In a hydraulic wheel motor a star-shaped rotor turns with the output shaft, while its axis circles the shaft's axis 2.88 mm away. This link passes on the rotation and leaves out the circling. Distances run back from the floor of the shaft's socket.
- Sockets in shaft and star: 12 involute teeth, module 2, 25°, 24.5 mm inside, 29.1 mm outside, tooth gaps 4.84 mm.
- Shaft's teeth: 3 to 27 mm. Star's teeth: 68 to 112.7 mm.
- End stop: a loose disc in the star at 103.85 mm.
- Passage: a fixed 29 mm hole on the shaft's axis, 61 to 68 mm. The link is fitted through it.
- Torque: 930 Nm at peak, either way.
- Speed: up to 470 rpm, with six circles of the star in each turn.
- Surroundings: hydraulic oil, −20 to 75 °C.
- Yearly need: 3,000.

A loose bar with a toothed head at each end can lean between the two axes, so it needs no joint or bearing. The farther apart the heads, the less it leans. At 103.1 mm long it nearly fills the room, with 0.6 mm of end play when it leans. Its head centres lie 79.1 mm apart, and it leans asin(2.88 / 79.1) = 2.1°.

Over a 24 mm head that lean moves the tooth ends 0.44 mm sideways. Straight teeth with 0.28 mm of play would bind, so the flanks are barrel shaped and fall away by 0.6 mm at the ends.

The neck is 22.5 mm. It can hardly be thicker, because at full lean it clears the mouth of the star's teeth by only 0.13 mm. It sees 16 × 930 / (π × 0.0225³) = 416 MPa in shear. That and the rubbing teeth call for 20MnCr5, turned, hobbed and case-hardened. R10 blends ease the stress where the neck meets the heads.

Tooth tips of 28.4 mm let a head pass the 29 mm hole.

The model, in build123d:

```python
"""Main drive. z = 0 is the middle of the head in the shaft, 12.6 mm back from the socket's floor; Z points toward that floor."""

from math import acos, cos, degrees, radians, sin, tan
from build123d import *

TEETH, MODULE, PRESSURE_ANGLE = 12, 2, 25
TOOTH_T, TIP_D, ROOT_D = 4.56, 28.4, 23
DRIVE_L = 103.1
DRIVE_HEAD = 24
DRIVE_NECK = 22.5
DRIVE_BLEND = 10
DRIVE_SPAN = DRIVE_L - DRIVE_HEAD
DRIVE_CROWN = 120


def polar(r, angle):
    return r * cos(radians(angle)), r * sin(radians(angle))


DRIVE_HALF = [(3, DRIVE_HEAD / 2), (ROOT_D / 2, DRIVE_HEAD / 2 - 0.8), (TIP_D / 2 - 0.4, DRIVE_HEAD / 2 - 2), (TIP_D / 2, 0),
              (TIP_D / 2 - 0.4, 4 - DRIVE_HEAD / 2), (DRIVE_NECK / 2, -DRIVE_HEAD / 2 - 1)]


def half_section(points):
    with BuildSketch(Plane.XZ) as section:
        with BuildLine():
            Polyline(points, close=True)
        make_face()
    return section.sketch


def to_axis(points):
    return half_section([(0, points[0][1]), *points, (0, points[-1][1])])


def flank(thickness, d):
    """Half the angle of an involute tooth at diameter d."""
    pitch_d, angle = TEETH * MODULE, radians(PRESSURE_ANGLE)
    rolled = acos(pitch_d * cos(angle) / d)
    return degrees(thickness / pitch_d + tan(angle) - angle - tan(rolled) + rolled)


def tooth(thickness, inner_d, outer_d, centre=0, gap=False):
    """The outline of one tooth, or of the gap between two."""
    ds = inner_d, (inner_d + outer_d) / 2, outer_d
    half = [180 / TEETH - flank(thickness, d) if gap else flank(thickness, d) for d in ds]
    left, right = ([polar(d / 2, centre + side * a) for d, a in zip(ds, half)] for side in (1, -1))
    with BuildSketch() as outline:
        with BuildLine():
            ThreePointArc(left)
            ThreePointArc(left[2], polar(outer_d / 2, centre), right[2])
            ThreePointArc(right[::-1])
            ThreePointArc(right[0], polar(inner_d / 2, centre), left[0])
        make_face()
    return outline.sketch


def both_ends(half, span):
    return half + [(r, -span - z) for r, z in half[::-1]]


def crowned_drive(section, span, head, crown):
    """A link with barrel-crowned teeth at z = 0 and z = -span."""
    reach = head / 2 + 1
    with BuildPart() as gap:
        for z in (-reach, 0, reach):
            with BuildSketch(Plane.XY.offset(z)):
                add(tooth(TOOTH_T - z**2 / crown, ROOT_D, TIP_D + 0.2, 180 / TEETH, gap=True))
        loft()
    with BuildPart() as drive:
        revolve(section, Axis.Z)
        with Locations((0, 0, 0), (0, 0, -span)), PolarLocations(0, TEETH):
            add(gap.part, mode=Mode.SUBTRACT)
    return drive.part


section = to_axis(both_ends(DRIVE_HALF, DRIVE_SPAN))
neck = section.vertices().filter_by(lambda v: abs(v.X - DRIVE_NECK / 2) < 0.01)

result = crowned_drive(fillet(neck, DRIVE_BLEND), DRIVE_SPAN, DRIVE_HEAD, DRIVE_CROWN)
```
